Please design the rotor that carries a worm wheel and a flat torsion spring in a knee drive. Distances are along its axis, z.

- Wheel: bore 125 H7, z = 35 to 43, six M3 screws at radius 68, heads on the low side.
- Spring: z = 34 to 42, ring radii 52.5 to 62.5, three M4 screws at radius 57.5 (90, 210, 330 degrees). Its arms flex inside the ring. Screw heads at its hub reach z = 46 within radius 14.
- Main bearing: 17 × 40 × 17.5, from z = 58, held by an M16 × 1 nut 8 mm high.
- A 6 mm shaft passes through and twists 7.5 degrees against the rotor. It may tilt with 6 N m. Bearings 6 × 13 × 5 and 6 × 12 × 4 are in stock, rated 440 and 295 N static.
- Room: 155 mm bore, floor at z = 56 with a 34 mm opening; a coupling starts at z = 86.

The worm pushes with 333 N at radius 75. Two a year.

Wheel, spring and shaft must run true to one bearing, so I turn the part in one piece from a 7075 slug: first the hub, then the face. It is anodised black, with seats and threads masked.

- The wheel lies on a ledge at z = 43. A 124.98 mm rim, 1 mm high, centres it. The spring's ring lies on the land at z = 42.
- Behind the arms the face drops to z = 45, which gives them 3 mm. Within radius 15 it drops to 47, 1 mm clear of the hub's screw heads.
- Six holes of 24 mm lighten the 3 mm web.
- The hub ends at z = 85, 1 mm short of the coupling. It holds a small bearing at each end, with centres 33.5 mm apart. The 6 N m tilt then puts 6 / 0.0335 = 180 N on each, within both ratings.
- Between them the bore is 10 mm, so the shaft touches only the bearings.

CAD program (CadQuery, mm):

```python
"""Wheel carrier. The spring's ring lies on the raised land, whose rim centres the wheel. The output shaft runs in a bearing at each end of the hub."""

import cadquery as cq

LEAD_IN = 0.5
BEARING_GRIP = 0.01
CASE_FROM = 18
CASE_TO = 60
GEAR_Z = (CASE_FROM + CASE_TO) / 2
WHEEL_T = 8
MAIN_BEARING = (17, 40, 17.5)
MAIN_AT = 58
MAIN_TOP = MAIN_AT + MAIN_BEARING[2]
PILOT_BEARING, PILOT_AT = (6, 13, 5), 47  # 686
PILOT_SEAT = PILOT_BEARING[1] - BEARING_GRIP / 2
SPRING_R1 = 62.5
SPRING_R2 = 52.5
SPRING_R3 = 15
SPRING_T = 8
SPRING_Z = GEAR_Z - 1
SPRING_SCREWS = (57.5, (90, 210, 330))
WHEEL_SCREWS = (68, range(0, 360, 60))
CARRIER_D, CARRIER_WEB, CARRIER_BACK, CARRIER_END, CARRIER_BORE, HUB_THREAD = 144, 45, 48, 85, 10, 16
CARRIER_RIM, CARRIER_BOSS, CARRIER_HOLES, CARRIER_HOLE_D = 2 * SPRING_R1 - 0.02, (38, 51), (36, range(0, 360, 60)), 24
STEADY_BEARING = (6, 12, 4)  # MR126, 33.5 from the pilot bearing: a tilting moment of 6 N m puts 180 N on each, and they bear 295 and 440
STEADY_AT, STEADY_SEAT = CARRIER_END - STEADY_BEARING[2], STEADY_BEARING[1] - BEARING_GRIP / 2


def turned(points):
    """Revolves (diameter, z) corners about z."""
    return cq.Workplane("XZ").polyline([(d / 2, z) for d, z in points]).close().revolve(360, (0, 0, 0), (0, 1, 0))


def chamfered(body, size, *corners):
    """Chamfers the round edges at (diameter, z) corners."""
    return body.edges("%CIRCLE").filter(
        lambda e: any(abs(2 * e.radius() - d) < 1e-3 and abs(e.Center().z - z) < 1e-3 for d, z in corners)
    ).chamfer(size)


def drilled(body, pattern, d, depth):
    """Drills a circle of holes down from the carrier's back."""
    radius, angles = pattern
    back = cq.Workplane("XY", origin=(0, 0, CARRIER_BACK))
    return body.copyWorkplane(back).polarArray(radius, angles[0], 360, len(angles)).hole(d, depth)


land, ledge, rim, hub = SPRING_Z + SPRING_T / 2, GEAR_Z + WHEEL_T / 2, CARRIER_RIM, MAIN_BEARING[0] + BEARING_GRIP
pilot_floor = PILOT_AT + PILOT_BEARING[2]

carrier = turned([
    (PILOT_SEAT, PILOT_AT), (2 * SPRING_R3, PILOT_AT), (2 * SPRING_R3, CARRIER_WEB), (2 * SPRING_R2, CARRIER_WEB), (2 * SPRING_R2, land),
    (rim, land), (rim, ledge), (CARRIER_D, ledge), (CARRIER_D, CARRIER_BACK), (CARRIER_BOSS[0], CARRIER_BACK), CARRIER_BOSS,
    (22, CARRIER_BOSS[1]), (22, MAIN_AT), (hub, MAIN_AT), (hub, MAIN_TOP - 2.5), (HUB_THREAD, MAIN_TOP - 2),
    (HUB_THREAD, CARRIER_END), (STEADY_SEAT, CARRIER_END), (STEADY_SEAT, STEADY_AT), (CARRIER_BORE, STEADY_AT),
    (CARRIER_BORE, pilot_floor), (PILOT_SEAT, pilot_floor),
])
carrier = chamfered(carrier, 0.6 * LEAD_IN, (PILOT_SEAT, PILOT_AT), (rim, land), (STEADY_SEAT, CARRIER_END))
carrier = chamfered(carrier, LEAD_IN, (CARRIER_D, CARRIER_BACK))
carrier = chamfered(carrier, 1.6 * LEAD_IN, (HUB_THREAD, CARRIER_END))

carrier = drilled(carrier, SPRING_SCREWS, 4, WHEEL_T)
carrier = drilled(carrier, WHEEL_SCREWS, 3, WHEEL_T)
carrier = drilled(carrier, CARRIER_HOLES, CARRIER_HOLE_D, WHEEL_T)

result = carrier
```
